On the gantry beam of a cutting table rides a 35 kg head, and this is its horizontal base, measured here from the head's middle and the beam's centreline, with the torch's side positive. It rests on two guide blocks at ±60 mm across and 60 mm forward, each with four M5 threads 6 mm deep on 36 x 32 mm; on top stands a motor unit whose shaft, 10 mm forward, carries a 33 mm pinion and a 25 mm hub that swings up to 3.7 mm, held by three M8 and two M5 screws, with 790 N rated thrust and 1,260 N peak. An upright plate meets its edge at 128 mm with four M6 screws 54 mm apart, side covers 200 mm apart take M5 screws at -170 and 90 mm, travel stops take M6 at 30 mm on each side, and the front cover leaves room to -208 mm. Seen toward the torch, a home switch under the plate needs an M5 screw as its flag 15 mm left of the middle at -62 mm, and an earth lead needs an M6 screw on top, 45 mm left at -160 mm; 120 a year, in metal dust.

Everything the head needs meets in one flat plate, so I cut a blank of 200 x 328 mm from 12 mm 6061 and machine its holes. It weighs about 2.1 kg; steel would weigh three times that on a part that starts and stops all day.

Twelve millimetres leaves room for M6 threads in the edges, where the upright plate and the stops screw in. The edge toward the upright plate is milled together with the holes, since it sets that plate square.

The guide-block holes are counterbored 5 mm deep. The M5 heads then lie flush under the motor unit, and 7 mm of grip lets a 12 mm screw enter 5 mm of the 6 mm thread.

A 40 mm opening passes the 33 mm pinion at assembly. It leaves 7.5 mm round the hub, enough for the swing.

Two more threads take a switch flag and an earth screw. The plate is painted, with a bare land round the earth screw. The seats of the guide blocks, the motor unit and the screw heads, the edge toward the upright plate and all threads are masked too: paint there would creep under such short screws and let them slacken, and would set the upright plate out of square.

CAD program (OpenSCAD, mm):

```openscad
// Deck.

$fn = 96;

BOTH = [-1, 1];

function row(count, pitch) = [for (k = [0 : count - 1]) (k - (count - 1) / 2) * pitch];

PITCH = [[5, 0.8], [6, 1]];  // ISO 261
CLEAR = [[5, 5.5]];  // ISO 273, medium
SINK = [[5, 10]];  // counterbores for ISO 4762
PLATE = 12;
X_TRAVEL = 1500;
BLOCK_H = 30;
BLOCK_HOLES = [for (x = row(2, 36), y = row(2, 32)) [x, y]];
MODULE = 1.5;
PINION_TEETH = 20;
PINION_R = MODULE * PINION_TEETH / 2;
BUFFER_STUD = 10;
BEAM = 180;
PAD_T = 8;
TOP_RAIL_Y = 60;
CROSS_PINION_Y = 10;
STOP_POST_Y = 30;
CROSS_SWITCH = [-765, -62];
CROSS_CHAIN_Y = -160;
PIVOT = [-70, PINION_R];
GUIDES = [[72, -10], [-70, 70]];
DRAW_X = 80;
SPRING_LUG_Y = 36;
SPRING_LUG_HOLES = row(2, 22);
HEAD_W = 200;
HEAD_FRONT = -210;
BACK_Y = BEAM / 2 + PAD_T + BLOCK_H;
CROSS_BLOCKS = row(2, 120);
BLOCK_GRIP = 7;
DECK_SCREWS = row(4, 54);
WALL_SCREWS_Y = [-170, 90];
EPS = 0.01;

// A hole right through the plate.
module through(d) {
    translate([0, 0, -EPS])
        cylinder(d = d, h = PLATE + 2 * EPS);
}

// A blind hole, down from the origin.
module hole(d, deep) {
    translate([0, 0, -deep])
        cylinder(d = d, h = deep + EPS);
}

// A tapped hole, drilled three pitches deeper.
module blind_tap(d, deep) {
    pitch = lookup(d, PITCH);
    hole(d, deep);
    hole(d - pitch, deep + 3 * pitch);
}

module counterbore(d, grip) {
    through(lookup(d, CLEAR));
    translate([0, 0, PLATE])
        hole(lookup(d, SINK), PLATE - grip);
}

// The holes that a rack drive needs in the plate that carries it.
module drive_seat() {
    through(40);
    for (p = [PIVOT, each GUIDES])
        translate(p) through(8);
    for (x = SPRING_LUG_HOLES)
        translate([DRAW_X + x, SPRING_LUG_Y]) through(5);
}

module deck() {
    difference() {
        translate([-HEAD_W / 2, HEAD_FRONT + 10, 0])
            cube([HEAD_W, BACK_Y - HEAD_FRONT - 10, PLATE]);

        translate([0, CROSS_PINION_Y, 0])
            rotate(180)
                drive_seat();

        for (at = CROSS_BLOCKS, p = BLOCK_HOLES)
            translate([at + p.x, TOP_RAIL_Y + p.y, 0])
                counterbore(5, BLOCK_GRIP);

        // Flag
        translate([CROSS_SWITCH.x + X_TRAVEL / 2, CROSS_SWITCH.y, 0])
            through(5);

        // Earth
        translate([-45, CROSS_CHAIN_Y, 0])
            through(6);

        // Back
        for (x = DECK_SCREWS)
            translate([x, BACK_Y, PLATE / 2])
                rotate([-90, 0, 0])
                    blind_tap(6, 15);

        for (s = BOTH) {
            // Walls
            for (y = WALL_SCREWS_Y)
                translate([s * HEAD_W / 2, y, PLATE / 2])
                    rotate([0, s * 90, 0])
                        blind_tap(5, 11);

            // Strikers
            translate([s * HEAD_W / 2, STOP_POST_Y, PLATE / 2])
                rotate([0, s * 90, 0])
                    blind_tap(6, BUFFER_STUD + 2);
        }
    }
}

deck();
```
